Design the arm that swings a robot's door leaf. A shaft turns it through 107 degrees; its far end carries the leaf, and its near end meets stops and a lock.

Datum: the shaft's axis, with the leaf's pin on +x.

- Shaft: 12 mm with two ground flats, 9.00 mm across, facing along x. The seat stands 6.05 mm above a 15.5 mm collar. An M5 screw with a 15 mm washer must clamp the arm, not the shaft. No play is allowed.
- Leaf pin: shoulder screw with a 6 mm long M6 thread, at x = 68.
- At x = -24, rubber stops touch at y = ±5 at the ends of the stroke. A lock bolt waits at y = 5.2, from x = -21 outward. At each end of the stroke a sensor looks for steel from x = -31.
- Loads: 24 N m tilting the pin in any direction; 420 N from the bolt.
- 4,000 a year, indoors.

Everything lies in one plane, so a flat profile will do: laser cut from 6.35 mm C45. That stands 0.3 mm proud of the shaft's seat, so the washer clamps the arm, and it gives the M6 thread its full length.

The arm is 16 mm wide. The pin's 24 N m bends it with 24,000/(16 x 6.35²/6) = 223 MPa, or twists it to an equivalent of about 250 MPa. Mild steel at 235 would yield; C45 does not.

A 24 mm disc surrounds the shaft's hole. The hole is cut small and then broached to 11.98 mm, with flats 8.98 mm across, for a press fit that takes out the play.

The tail is 10 mm wide, to meet the stops, and ends at x = -30, 1 mm from the sensor. Its corners are rounded by 2 mm, so the bolt meets it over 7 mm, from x = -21 to -28, and bends it with about 54 MPa. The piece is tumbled and zinc plated.

CAD program (build123d, mm):

```python
"""Crank."""

from build123d import *

CRANK_L = 68
CRANK_TAIL = 30
LINK_T = 6.35
LINK_W = 16
LINK_HUB_D = 24
SHAFT_D = 12
SHAFT_FLAT = 4.5
CRANK_BORE = (SHAFT_D - 0.02, SHAFT_FLAT - 0.01)
TAIL_W = 10


def box(x0, x1, y0, y1, z0, z1):
    return Solid.make_box(x1 - x0, y1 - y0, z1 - z0, Plane((x0, y0, z0)))


def cone(point, way, d0, d1, length):
    plane = Plane(origin=point, z_dir=way)
    return Solid.make_cylinder(d0 / 2, length, plane) if d0 == d1 else Solid.make_cone(d0 / 2, d1 / 2, length, plane)


def drill(points, d, z0=-10, z1=10):
    """Upright holes in the piece that is being built."""
    add([cone((x, y, z0), (0, 0, 1), d, d, z1 - z0) for x, y in points], mode=Mode.SUBTRACT)


def flatted(d, flat, z0, z1):
    """A round with two flats, which face along x."""
    return cone((0, 0, z0), (0, 0, 1), d, d, z1 - z0) & box(-flat, flat, -d, d, z0 - 1, z1 + 1)


with BuildPart() as crank:
    with BuildSketch():
        with Locations((CRANK_L / 2, 0)):
            SlotCenterToCenter(CRANK_L, LINK_W)
        Circle(LINK_HUB_D / 2)
        with Locations((-CRANK_TAIL / 2, 0)):
            RectangleRounded(CRANK_TAIL, TAIL_W, 2)  # the tail meets the stops and the lock's bolt, and passes the sensors
    extrude(amount=LINK_T)
    add(flatted(*CRANK_BORE, 0, LINK_T), mode=Mode.SUBTRACT)
    drill([(CRANK_L, 0)], 6)  # M6

result = crank.part
```
